Twenty-six lithium cells, 2.15 kg in a block 109 mm high and 131 long, need a case that a carer can slide into a robot and release with two fingers from its open end, where a separate front closes it and two finger keys, glued to the latches, come through; 4,000 are built a year. The robot's tunnel is 80 × 120 mm inside and 166 deep; from the centre of its mouth, 25 mm holes in roof and floor are centred 16.5 mm in and 4 mm toward the robot's front, and the last 18 mm narrow to 76.4 × 116.7 mm. A socket, 24 × 10 mm, stands 8 mm into the far end, 15 mm above the middle, and the battery must stay in at 50 g, a pull of 1,150 N.

The narrowing tunnel suits a moulded box. I taper the ABS case by 0.0095 mm per millimetre on each side, from 79.2 × 119.5 mm at its open end. That is the mould's draft, and it centres the nose before the contacts meet. Walls are 2 mm thick, and the nose has a 1.2 mm chamfer and a 25 × 11 mm window for the socket. As this window is off the middle, a case put in upside down can't connect.

The latches are part of the case. Slots free a tongue above and below, 30 mm wide and 42 long. Each has a barb 20 mm wide that reaches 2.5 mm into its hole, with a ramp in front and a back as round as the hole. The pull gives 1,150/(2 × 20 × 2.5) = 11.5 MPa on them. Going in, the tongue bends 2.5 mm at 29 mm from its root, a strain of 1.5 × 2 × 2.5/29² = 0.9 %, which ABS stands repeatedly. The finger keys are glued inside the tongues' last 9 mm; pinched together, they draw both barbs out of their holes.

The part in CadQuery (millimetres):

```python
"""Battery case, as it lies in the robot: X looks to the robot's front, Y out of the tunnel's mouth, Z up. The mouth's centre is at (12, 84, 141)."""

import cadquery as cq

FAR = 600  # beyond any piece
BOTH = (1, -1)


def funnel(x0, x1, z0, z1, radius, wide, narrow, taper):
    """A slab with draft, which has these sizes at its wide end."""
    length = wide - narrow
    inset = 2 * taper * length
    wide_end = cq.Sketch().rect(x1 - x0, z1 - z0).vertices().fillet(radius)
    narrow_end = cq.Sketch().rect(x1 - x0 - inset, z1 - z0 - inset).vertices().fillet(radius)
    return (
        cq.Workplane("XZ", origin=((x0 + x1) / 2, wide, (z0 + z1) / 2))
        .placeSketch(wide_end, narrow_end.moved(cq.Location(cq.Vector(0, 0, length))))
        .loft(ruled=True)
    )


BAY = (-32, 56, 77, 205)  # the battery bay's tube: x0, x1, z0, z1
BAY_WALL, BAY_ENDS = 4, (-82, 84)
LATCH_X, LATCH_Y, LATCH_HOLE = 16, 67.5, 25
SOCKET_Z = 156  # above the middle, so that a battery put in upside down can't make contact
SOCKET = (24, 10)


def socket_room(play, depth):
    return (
        cq.Workplane("XZ", origin=((BAY[0] + BAY[1]) / 2, BAY_ENDS[0], SOCKET_Z))
        .rect(SOCKET[0] + 2 * play, SOCKET[1] + 2 * play)
        .extrude(-depth)
        .edges("|Y")
        .fillet(1)
    )


BATTERY_Y, BATTERY_WALL, BATTERY_PLAY = (-80, 102), 2, 0.4
BATTERY = (BAY[0] + BAY_WALL + BATTERY_PLAY, BAY[1] - BAY_WALL - BATTERY_PLAY, BAY[2] + BAY_WALL + 0.1, BAY[3] - BAY_WALL - BATTERY_PLAY)
BATTERY_LID = 86  # y of the joint between case and face
BATTERY_TAPER, NOSE_CHAMFER = 0.0095, 1.2
BARB, BARB_WIDTH, BARB_RAMP = 2.5, 20, (62, 73)  # how far it reaches into the bay's hole; y where its ramp starts and ends
TONGUE_WIDTH, TONGUE_ROOT = 30, 44


def battery_body(wall=0.0):
    x0, x1, z0, z1 = BATTERY
    return funnel(x0 + wall, x1 - wall, z0 + wall, z1 - wall, 4 - wall, BATTERY_LID, BATTERY_Y[0] + wall, BATTERY_TAPER)


def battery_room(wall):
    return battery_body(wall).faces("<Y").edges().fillet(BATTERY_WALL / 2)


def battery_slot(s):
    """The two of them free the two latch tongues."""
    slot = ((0, TONGUE_ROOT), (2, TONGUE_ROOT), (2.6, BATTERY_LID + 2), (-0.6, BATTERY_LID + 2))
    return (
        cq.Workplane("XY")
        .polyline([(LATCH_X + s * (TONGUE_WIDTH / 2 + a), y) for a, y in slot])
        .close()
        .extrude(FAR)
    )


def barb_room():
    """A barb's back is as round as its hole in the bay."""
    return cq.Workplane("XY", origin=(LATCH_X, LATCH_Y, 0)).circle((LATCH_HOLE - 0.8) / 2).extrude(FAR)


(z0, z1), (start, end) = BATTERY[2:], BARB_RAMP
case = (
    battery_body()
    .faces("<Y")
    .edges()
    .chamfer(NOSE_CHAMFER)
    .cut(battery_room(BATTERY_WALL))
    .cut(socket_room(0.5, 20))
)
for s in BOTH:
    case = case.cut(battery_slot(s))

for s, z, wall in ((-1, z0, BAY[2] + BAY_WALL), (1, z1, BAY[3] - BAY_WALL)):
    barb = (
        cq.Workplane("YZ", origin=(LATCH_X, 0, 0))
        .polyline([
            (start, z - s * 0.5),
            (BATTERY_LID, z - s * 0.5),
            (BATTERY_LID, wall + s * (BARB + 0.15)),
            (end, wall + s * BARB),
        ])
        .close()
        .extrude(BARB_WIDTH / 2, both=True)
        .intersect(barb_room())
    )
    case = case.union(barb)

result = case
```
